Steel frames slide rearward into a cassette and must stop in the same place, centred. We want one piece for each side wall, the same for both, 6,000 a year.

Datum: the frames' axis when home, and the table. The frames' rear corners are arcs of 148 mm radius about that axis; 25 frames lie between 12.5 and 166.1 mm high. The seat on each wall is a flat face 138.8 mm to the side of the axis. The gap for the piece runs from 65.1 to 83.7 mm behind the axis, and from 12.5 to 180 mm high. Two M4 screws come through the wall 72.4 mm behind the axis, at heights of 42.8 and 142.8 mm, and reach 6 mm past the seat.

Tipped front up, the full load of 55 N rests on the two pieces. Hard steel edges strike them at every return. It must not be possible to fit one back to front.

To centre a round edge, each strip needs a face tangent to it. I set that face at 27°. It touches the 148 mm arc 131.9 mm to the side and 67.2 mm behind the axis, near the strip's front inner corner. The two strips then share the 55 N as 55 / (2 x sin 27°) = 61 N each.

The section is constant, so it is extruded in 6063-T6, sawn to 160 mm and tapped. Hard anodising resists the steel edges. The strip is 18 mm wide, with 0.3 mm free on each side in its gap, and 8 mm thick, which puts the bevel where the arc passes. Standing 0.3 mm off the gap's floor, it reaches 172.8 mm, past the top frame.

The M4 threads go right through, 100 mm apart and 2 mm forward of the strip's middle. Fitted with its bevel to the rear, the strip would foul its gap. Turned end for end, it fits the other wall. The holes don't stop it going in inside out, with the bevel against the wall, so assembly must check for that.

The part in FreeCAD (millimetres):

```python
"""Stop strip, as it stands on the right wall seen from the front; y points rearward and z up.

The origin is the middle of the face on the wall's seat: 138.8 to the right of the frames' axis, 74.4 behind it and 92.8 above the table.
"""

import FreeCAD as App
import Part
from FreeCAD import Vector
from math import radians, tan

M4 = 4
STOP_W, STOP_T, STOP_L, STOP_BEVEL, STOP_ANGLE, STOP_SCREWS = 18, 8, 160, 2, 27, 100
STOP_SCREW_Y = -2
STOP_SECTION = [(0, -STOP_W / 2), (0, STOP_W / 2), (-STOP_T, STOP_W / 2),
                (-STOP_T, STOP_BEVEL / tan(radians(STOP_ANGLE)) - STOP_W / 2), (STOP_BEVEL - STOP_T, -STOP_W / 2)]

points = [Vector(x, y, -STOP_L / 2) for x, y in STOP_SECTION]
section = Part.Face(Part.makePolygon(points + points[:1]))
part = section.extrude(Vector(0, 0, STOP_L))

for z in (-STOP_SCREWS / 2, STOP_SCREWS / 2):
    hole = Part.makeCylinder(M4 / 2, STOP_T + 2, Vector(-STOP_T - 1, STOP_SCREW_Y, z), Vector(1, 0, 0))
    part = part.cut(hole)

result = part
Part.show(result)
```
